- Carries one swivel caster of an indoor robot above a hole in its base plate. 4,500 a year.
- Datum: swivel axis, top face of the base plate.
- The caster's top plate bears upward at 27 mm. Its M4 screws, from below, are on 46 x 38 mm (front caster) or 62 x 44 mm (rear casters).
- The hole in the base plate is 96 mm across. The swivelling wheel sweeps a radius of 46.5 mm and may rise 10 mm.
- The base plate has M4 threads on 138 x 36 mm.
- At the rear casters a 16 mm post stands on the long centreline, 73 mm from the axis, on the left of one and the right of the other.
- M4 standoffs for equipment stand on top, on 78 x 40 mm.
- The base plate's edge is a 245 mm radius, whose centre is 186 or 192 mm from the axis.
- Load: 400 N upward. Damp floors, disinfectant.

One piece has to serve three places, so it carries all three M4 patterns in its top and a notch in both feet, which suits either hand.

It is a hat section, laser cut and bent from 4 mm S235, 60 mm wide and 160 long. The legs stand 96 mm apart inside, in line with the hole's edge, and clear the wheel's sweep by 1.5 mm. Taking the 400 N at mid-span, 400 x 100 / 4 = 10 N m on a section of 160 mm³ gives 63 MPa, well under the 235 MPa yield. The 4 mm also gives the M4 threads more than five turns, so no nuts are needed in a place that is hard to reach.

The notches leave 1 mm round the post. The foot screws sit beside them, clear of the bends. The four standoff threads in the top lie only 3 mm from the bends, which would pull holes cut beforehand out of round, so the laser leaves these four out. They are drilled 3.3 mm and tapped after bending, in a jig that locates on the caster's holes; that is one more operation. The caster's own holes end 11 mm or more from the bends, and are cut in the flat. Threads are masked before powder coating.

The part in build123d (millimetres):

```python
"""Caster bridge. The swivel axis is z; z = 0 is the floor, 43 mm under the base plate's top face."""

from build123d import *

BASE_T = 5
PLATE = 4
BASE_Z = 38
POST_D = 16
POST_NOTCH = 73
BASE_TOP = BASE_Z + BASE_T
CASTER_H = 70
CASTER_HOLES = (46, 38)
REAR_CASTER_HOLES = (62, 44)  # outside the rear casters' springs
BRIDGE_SPAN, BRIDGE_L, BRIDGE_W, BRIDGE_FEET, BRIDGE_PADS = 96, 160, 60, (138, 36), (78, 40)
CUT = Mode.SUBTRACT


def pattern(pitch, middle=(0, 0)):
    """The corners of a rectangle of holes; two holes if one side is 0."""
    return sorted({(middle[0] + i * pitch[0] / 2, middle[1] + k * pitch[1] / 2) for i in (-1, 1) for k in (-1, 1)})


def folded(plane, t, *corners):
    """The section of a bent sheet along the middle line through these corners; the inside radius is t."""
    with BuildSketch(plane) as section:
        with BuildLine():
            FilletPolyline(*corners, radius=1.5 * t)
        trace(line_width=t)
    return section.sketch


def holes(d, points):
    """A sketch of round holes."""
    with BuildSketch() as sketch:
        with Locations(*[tuple(point)[:2] for point in points]):
            Circle(d / 2)
    return sketch.sketch


leg, foot, top = (BRIDGE_SPAN + PLATE) / 2, BASE_TOP + PLATE / 2, CASTER_H + PLATE / 2
with BuildPart() as bridge:
    extrude(folded(Plane.XZ, PLATE, (-BRIDGE_L / 2, foot), (-leg, foot), (-leg, top), (leg, top), (leg, foot), (BRIDGE_L / 2, foot)),
            BRIDGE_W / 2, both=True)
    fillet(bridge.edges().filter_by(Axis.Z).filter_by(lambda edge: abs(edge.center().X) > BRIDGE_L / 2 - 1), 5)
    with BuildSketch():  # a post stands in one of these notches
        with Locations(*pattern((2 * POST_NOTCH + POST_D, 0))):
            SlotCenterToCenter(POST_D, POST_D + 2)
    extrude(amount=CASTER_H, mode=CUT)
    extrude(holes(5, pattern(BRIDGE_FEET)), 2 * CASTER_H, mode=CUT)
    extrude(holes(4, pattern(CASTER_HOLES) + pattern(REAR_CASTER_HOLES)), 2 * CASTER_H, mode=CUT)  # tapped M4
    extrude(holes(4, pattern(BRIDGE_PADS)), 2 * CASTER_H, mode=CUT)  # near the bends: not in the flat blank, but drilled and tapped M4 after bending

result = bridge.part
```
